Service lid for a floor robot, 20 a year, wiped daily. Datum: robot centre on the floor, y rearward, z up.

- Face: 75 high at the centre, radii 900 across and 3,000 along, edge at radius 144.
- Front panel ends at y = −37.6, bowed 6.5 forward; rear panel starts at 77.45, bowed 4.
- Sub-deck 4.5 under the face; its mouth spans x = ±70, y = −14 to 66, with 10 free under the face.
- Finger pocket ahead of the mouth: 68 wide at its floor, z = 63.5, and open under the lid back to y = −21.5. Cable and clip jaw pass through it.
- Hinge saddles 4.25 wide, x = ±28, y = 96.5, z = 68.2; slots 14.6 wide, free down to z = 44 (42 behind y = 87). Opens 89°, onto pads at z = 70.1, y = 78 to 84.
- Magnets 6 × 3 in the shell at (±55, −29), flush in seats at z = 67.2.
- Camera clip, 30 wide, grips between z = 71.8 and 75.1 back to y = −22; its 23 wide jaw presses up with 11 N and must not creep off.
- 3 mm cable passes (24.5, −31) and (19, 48).
- Load: 100 N by hand.

A hand over the open mouth sets the stiffness, and the hinge sets the shape. Ribs, arms and clip seats come out in one piece if the lid is sintered in PA12, face down, then painted.

- The skin is 2.5 mm. Five ribs, 2 mm thick and reaching 8.5 mm under the face, stiffen it across the 80 mm mouth. 100 × 80 / 4 = 2,000 N·mm on the three middle ribs and 30 mm of skin (100 mm³) gives 20 MPa.
- The hinge arms are goosenecks. Their inner radius of 20.2 mm clears the rear panel's edge, 19.9 mm from the pivot. A spoke then lies flat against the panel's pads at 89°.
- Two flats, at 71.8 and 75.1 mm, take the camera clip. Ribs guide its jaw, and a 0.5 mm bead stops it creeping off.
- Bosses with 6.3 mm seats hold the matching magnets, and paired ribs 2.8 mm apart grip the cable.

The part in CadQuery (millimetres):

```python
"""Lid."""

import math
import cadquery as cq

DRAFT, TALL_DRAFT = 1, 0.6  # degrees by which the side wall leans, and posts and ribs thicken toward their roots
CROWN_Z, CROWN_ACROSS, CROWN_ALONG = 75, 900, 3000  # height in the middle, radii across and along
DECK_R = 144
GROOVE = 4.5
LID = 2.5
FRONT_SEAM, FRONT_BOW, FRONT_GAP = -37, 6.5, 1.2  # y on the centre line; how far it bows forward at the deck's edge
REAR_SEAM, REAR_BOW, REAR_GAP = 77, 4, 0.9
HATCH_Y0 = -14
HATCH_Y1 = 66
LID_RIBS, LID_RIB_T, LID_RIB_DEPTH = (0, 10, -10, 46, -46), 2, 8.5  # they bridge that mouth
HINGE_X, HINGE_Y, HINGE_Z = 28, 96.5, 68.2  # the lid's gooseneck hinges
NECK_R, NECK_DEPTH, NECK_T, NECK_SWEEP, HINGE_PIN, PIN_END = 20.2, 4.6, 14, 89, 4, 10
SPOKE_T = 3.8
SPOKE_BACK = 0.9
CORD_X, CORD_Z = 19, 68.3  # the camera's cable runs under the lid and goes down beside a hinge arm
CORD_GRIPS = [(24.5, -31, 65), (CORD_X, 48, CORD_Z - 1.4)]  # pairs of ribs that grip it: x, y, lower end
MAGNETS, MAGNET_Z, MAGNET_SEAT = [(55, -29), (-55, -29)], 67.2, 6.3  # the lid's catch
SHELF_Z = 50
CLIP_W = 30
TAIL_Z = 78.5
TAIL_R = 3.4
GRIP_Z0, GRIP_Z1, GRIP_END = 71.8, TAIL_Z - TAIL_R, -22  # the lid's two flats
JAW_W = 23
JAW_BEAD_Y, JAW_BEAD_H, JAW_BEAD_D = -33, 0.5, 2  # the jaw's knee snaps over this bead under the lid, which keeps the clip from creeping off


def lean(height, draft=DRAFT):
    return abs(height) * math.tan(math.radians(draft))


def crown(x, y):
    """Height of the top face."""
    return CROWN_Z - x * x / (2 * CROWN_ACROSS) - y * y / (2 * CROWN_ALONG)


def peg(x, y, root, tip, d, draft=DRAFT):
    """A round boss, d across at its tip and wider toward its root."""
    return cq.Workplane(obj=cq.Solid.makeCone(
        d / 2 + lean(tip - root, draft), d / 2, abs(tip - root),
        cq.Vector(x, y, root), cq.Vector(0, 0, tip - root)))


def bar(x0, x1, y0, y1, root, tip, r=0, draft=DRAFT):
    """A rib, pad or pocket with corners of radius r, true at its tip."""
    grow = lean(tip - root, draft)
    outline = cq.Sketch().rect(abs(x1 - x0) + 2 * grow, abs(y1 - y0) + 2 * grow)
    if r:
        outline = outline.vertices().fillet(r + grow)
    plane = cq.Plane(((x0 + x1) / 2, (y0 + y1) / 2, root), (1, 0, 0), (0, 0, tip - root))
    return cq.Workplane(plane).placeSketch(outline).extrude(abs(tip - root), taper=draft)


def rod(x, y, z, half, d):
    """A pin along x, reaching half to both sides of its middle."""
    return cq.Workplane("YZ", origin=(x - half, y, z)).circle(d / 2).extrude(2 * half)


def across(points, x, half):
    """An outline of (y, z), drawn out to both sides of x."""
    return cq.Workplane("YZ", origin=(x - half, 0, 0)).polyline(points).close().extrude(2 * half)


def under(depth):
    """All that lies this far or further under the crowned top, with spline faces."""
    half = 215
    top = CROWN_Z - depth
    sag = CROWN_Z - crown(half, 0)
    axis_z = top - CROWN_ALONG
    angle = 2 * math.degrees(math.asin(half / CROWN_ALONG))
    body = (
        cq.Workplane("XZ")
        .moveTo(-half, top - sag)
        .bezier([(-half, top - sag), (0, top + sag), (half, top - sag)])
        .lineTo(half, top - 100)
        .lineTo(-half, top - 100)
        .close()
        .revolve(angle, (0, axis_z, 0), (1, axis_z, 0))
    )
    splined = body.val().transformGeometry(cq.Matrix())
    return cq.Workplane(obj=splined).rotate((0, 0, axis_z), (1, 0, axis_z), -angle / 2)


def layer(solid, top, bottom):
    """The part of a solid between two depths under the crowned top."""
    return solid.intersect(under(top)).cut(under(bottom))


def between_seams():
    """All between the two bowed seams."""
    half = DECK_R + 10
    front, rear = FRONT_SEAM + FRONT_GAP / 2, REAR_SEAM - REAR_GAP / 2
    front_end = front - FRONT_BOW * (half / DECK_R) ** 2
    rear_end = rear - REAR_BOW * (half / DECK_R) ** 2
    return (
        cq.Workplane("XY")
        .moveTo(-half, front_end)
        .threePointArc((0, front), (half, front_end))
        .lineTo(half, rear_end)
        .threePointArc((0, rear), (-half, rear_end))
        .close()
        .extrude(CROWN_Z + 5)
    )


def neck_blank(x):
    """The drafted slab that a hinge arm is cut from."""
    return bar(x - NECK_T / 2 + 0.2, x + NECK_T / 2 - 0.2, HINGE_Y - 30, HINGE_Y + 5, CROWN_Z, HINGE_Z - 26, draft=TALL_DRAFT)


lid = layer(peg(0, 0, SHELF_Z, CROWN_Z + 1, 2 * DECK_R - 0.4), 0, LID)
lid = lid.faces(">Z").edges().fillet(0.5)
lid = lid.intersect(between_seams())
left = cq.Workplane("XY", origin=(-100, 0, 0)).box(200, 400, 100, centered=(True, True, False))
lid = lid.intersect(left).mirror("YZ", union=True)

ribs = bar(-130, 130, 34 - 0.6, 34 + 0.6, CROWN_Z, SHELF_Z + 10)
ribs = ribs.union(bar(-130, 130, 58 - 0.6, 58 + 0.6, CROWN_Z, SHELF_Z + 10))
for x in (80, -80):
    ribs = ribs.union(bar(x - 0.6, x + 0.6, -34, 68, CROWN_Z, SHELF_Z + 10))
ribs = ribs.intersect(cq.Workplane("XY").circle(DECK_R - 8).extrude(CROWN_Z))
lid = lid.union(layer(ribs, 1, GROOVE - 0.3))

y0, y1, seat, belly = HATCH_Y0 - 6, HATCH_Y1 + 5, GROOVE - 0.3, LID_RIB_DEPTH
for x in LID_RIBS:
    outline = [(y0, 1), (y0, seat), (HATCH_Y0 + 1, seat), (HATCH_Y0 + 14, belly), (HATCH_Y1 - 14, belly), (HATCH_Y1 - 1, seat), (y1, seat), (y1, 1)]
    lid = lid.union(across([(y, crown(x, y) - depth) for y, depth in outline], x, LID_RIB_T / 2))

gusset = across([(10, CROWN_Z - 1.5), (10, CROWN_Z - 3), (HINGE_Y - NECK_R - 2, HINGE_Z - 1.5), (HINGE_Y - NECK_R - 2, CROWN_Z - 3)], 0, 2 * HINGE_X)
for x in [s * HINGE_X + k for s in (1, -1) for k in (-4.5, 0, 4.5)]:
    lid = lid.union(gusset.intersect(bar(x - 0.7, x + 0.7, 0, HINGE_Y, CROWN_Z, SHELF_Z + 15)))

for x, y in MAGNETS:
    lid = lid.union(peg(x, y, crown(x, y) - 1.2, MAGNET_Z, 9))
for x, y, z in CORD_GRIPS:
    for s in (1, -1):
        lid = lid.union(bar(x + s * 1.4, x + s * 2.6, y - 1.5, y + 1.5, crown(x, y) - 1.2, z, draft=TALL_DRAFT))
lid = lid.cut(cq.Workplane("XY", origin=(0, 0, MAGNET_Z)).pushPoints(MAGNETS).circle(MAGNET_SEAT / 2).extrude(3.1))

# Flats for the camera's clip, two ribs that guide its jaw, and the bead between them
middle = (GRIP_Z0 + GRIP_Z1) / 2
for face in (GRIP_Z0, GRIP_Z1):
    lid = lid.union(bar(-CLIP_W / 2, CLIP_W / 2, FRONT_SEAM + 1.5, GRIP_END, middle, face, 1))
for s in (1, -1):
    lid = lid.union(bar(s * (JAW_W / 2 + 0.4), s * (JAW_W / 2 + 2.4), FRONT_SEAM + 3, GRIP_END - 1, middle, GRIP_Z0 - 2, 0.9))
lid = lid.union(rod(0, JAW_BEAD_Y, GRIP_Z0 - JAW_BEAD_H + JAW_BEAD_D / 2, JAW_W / 2 + 1, JAW_BEAD_D))


def on_neck(r, sweep):
    """A point of the gooseneck, seen from the hinge pin."""
    a = math.radians(180 + sweep)
    return r * math.cos(a), r * math.sin(a)


top = crown(HINGE_X, REAR_SEAM) - 1.2 - HINGE_Z
outer = NECK_R + NECK_DEPTH
side = cq.Workplane("YZ", origin=(-2 * HINGE_X, HINGE_Y, HINGE_Z))
neck = (
    side.moveTo(-outer, top)
    .lineTo(-outer, 0)
    .threePointArc(on_neck(outer, NECK_SWEEP / 2), on_neck(outer, NECK_SWEEP))
    .lineTo(*on_neck(NECK_R, NECK_SWEEP))
    .threePointArc(on_neck(NECK_R, NECK_SWEEP / 2), (-NECK_R, 0))
    .lineTo(-NECK_R - 0.1, top)
    .close()
    .extrude(4 * HINGE_X)
)
reach = NECK_R + NECK_DEPTH / 2
spoke = (
    cq.Workplane("YZ", origin=(-2 * HINGE_X, HINGE_Y, HINGE_Z))
    .center(-reach / 2, 0)
    .slot2D(reach + SPOKE_T, SPOKE_T)
    .extrude(4 * HINGE_X)
)
back_l, back_t = outer - 0.6, SPOKE_T / 2 + SPOKE_BACK
back = (  # the spoke is deeper below the pin
    cq.Workplane("YZ", origin=(-2 * HINGE_X, HINGE_Y, HINGE_Z))
    .center(-back_l / 2, -back_t / 2)
    .rect(back_l, back_t)
    .extrude(4 * HINGE_X)
)
spoke = spoke.union(back).rotate((0, HINGE_Y, HINGE_Z), (1, HINGE_Y, HINGE_Z), NECK_SWEEP)
arms = neck.union(spoke)
for x in (HINGE_X, -HINGE_X):
    lid = lid.union(arms.intersect(neck_blank(x)))
    lid = lid.union(rod(x, HINGE_Y, HINGE_Z, PIN_END, HINGE_PIN))

result = lid
```
